- Keeps a robot's control board dry in sea water to 10 m. Datum: centre of the underside, x along the length.
- Board: 124 x 67 x 1.6 mm, with four M3 screws at x ±55, y ±29.5. It needs 10 mm below it and 28 mm above.
- A flat 4 mm metal lid closes the top, with M3 x 12 screws and a 2 mm O-ring cord.
- Connectors in the ends, 24 mm up and at y ±16: three M12 x 1.5 and, at the +x end and y +16, one M16 x 1.5. Their threads are 8 mm long and need a flat outside.
- It stands on a plate and is held from below by M4 screws at x ±35, y ±32, which enter 8 mm.
- Neighbours leave 165 x 100 mm in plan and 50 mm in height, lid apart.
- 200 a year.

Every hole in this box is a possible leak, so the rule is that no screw from outside may reach the dry room. I mill it from one acetal block: it needs no mould, has no joints but those of lid and connectors, and doesn't corrode.

- The body is 142 x 82 x 44 mm with 6 mm walls, enough thread for the connectors. The room is 130 x 70 mm.
- A shelf 9 mm wide runs along each long side, 14 mm up. The board rests on it, and the shelf's depth holds the board's threads from above and the feet's from below, all blind.
- Between the shelves the floor is 4 mm thick and 52 mm wide. At 0.1 MPa it sees about 0.5 x 0.1 x 52² / 4² = 8.5 MPa.
- A flange of 154 x 94 mm, 8 mm thick, takes twelve lid screws. They lie outside both O-ring and body, so their threads can go through.
- The O-ring groove is 2.7 mm wide and 1.5 mm deep, which squeezes the cord by a quarter.

The part in CadQuery (millimetres):

```python
"""Box."""

import cadquery as cq

CAMERA_LEAD_D = 5
FOOT_THREAD = 9.5
SEAL_DEPTH = 1.5
SEAL_W = 2.7
BOX_L = 154
BOX_W = 94
BOX_H = 44
BOX_CORNER = 17
BOX_FLANGE = 8
BOX_LIP = 6
BOX_WALL = 6
BOX_FLOOR = 4
SHELF_H = 14
SHELF_W = 9
BOX_SOCKET_Z = 24
BOX_SOCKET_Y = 16
BOX_SEAL_OUT = 3
ROOM_L, ROOM_W, ROOM_CORNER = BOX_L - 2 * (BOX_LIP + BOX_WALL), BOX_W - 2 * (BOX_LIP + BOX_WALL), 6
LID_SCREWS = [(x, y) for x in (-60, -20, 20, 60) for y in (-43, 43)] + [(x, y) for x in (-73, 73) for y in (-18, 18)]
BOX_FEET = [(x, y) for x in (-35, 35) for y in (-32, 32)]
BOARD_THREAD = 8
BOARD_HOLES = [(x, y) for x in (-55, 55) for y in (-29.5, 29.5)]
LEADS = {"drive": (12, 6), "pump": (12, 8), "camera": (12, CAMERA_LEAD_D), "lamp": (8, 4), "tether": (16, 9)}  # connector, cable
PITCH = {2.5: 0.45, 3: 0.5, 4: 0.7, 5: 0.8}


def tapped(size, depth, plane, places):
    """Tapped holes along -z of the plane, each with its tap drill two and a half pitches deeper."""
    core, deep = (size - PITCH[size]) / 2, depth + 2.5 * PITCH[size]
    hole = (
        cq.Workplane("XZ")
        .polyline([(0, 0), (size / 2, 0), (size / 2, -depth), (core, -depth), (core, -deep), (0, -deep - 0.6 * core)])
        .close()
        .revolve(360, (0, 0, 0), (0, 1, 0))
        .val()
    )
    return cq.Workplane(plane).pushPoints(places).eachpoint(lambda at: hole.moved(at), useLocalCoordinates=True)


def rounded_block(length, width, corner, bottom, top):
    """A block with rounded upright edges, between two heights."""
    return (
        cq.Workplane("XY", origin=(0, 0, bottom))
        .box(length, width, top - bottom, centered=(True, True, False))
        .edges("|Z")
        .fillet(corner)
    )


def box_seal_line(more=0):
    out = BOX_SEAL_OUT + more
    return rounded_block(ROOM_L + 2 * out, ROOM_W + 2 * out, ROOM_CORNER + out, BOX_H - SEAL_DEPTH, BOX_H)


# connector, end of the box, y
BOX_SOCKETS = {
    "right drive": ("drive", 1, -BOX_SOCKET_Y),
    "left drive": ("drive", -1, -BOX_SOCKET_Y),
    "pump": ("pump", -1, BOX_SOCKET_Y),
    "tether": ("tether", 1, BOX_SOCKET_Y),
}

groove = box_seal_line(SEAL_W / 2).cut(box_seal_line(-SEAL_W / 2))

part = (
    rounded_block(BOX_L - 2 * BOX_LIP, BOX_W - 2 * BOX_LIP, BOX_CORNER - BOX_LIP, 0, BOX_H)
    .union(rounded_block(BOX_L, BOX_W, BOX_CORNER, BOX_H - BOX_FLANGE, BOX_H))
    .cut(rounded_block(ROOM_L, ROOM_W, ROOM_CORNER, SHELF_H, BOX_H))
    .cut(rounded_block(ROOM_L, ROOM_W - 2 * SHELF_W, ROOM_CORNER, BOX_FLOOR, BOX_H))
    .cut(groove)
)

lid_screws = cq.Workplane("XY", origin=(0, 0, BOX_H)).pushPoints(LID_SCREWS).circle(3 / 2).extrude(-BOX_FLANGE)
shelf = cq.Plane(origin=(0, 0, SHELF_H), xDir=(1, 0, 0), normal=(0, 0, 1))
underside = cq.Plane(origin=(0, 0, 0), xDir=(1, 0, 0), normal=(0, 0, -1))
part = (
    part.cut(lid_screws)
    .cut(tapped(3, BOARD_THREAD, shelf, BOARD_HOLES))
    .cut(tapped(4, FOOT_THREAD, underside, BOX_FEET))
)

for kind, side, y in BOX_SOCKETS.values():
    socket = (
        cq.Workplane("YZ", origin=(side * (BOX_L / 2 - BOX_LIP), y, BOX_SOCKET_Z))
        .circle(LEADS[kind][0] / 2)
        .extrude(-side * (BOX_WALL + 2))
    )
    part = part.cut(socket)

result = part
```
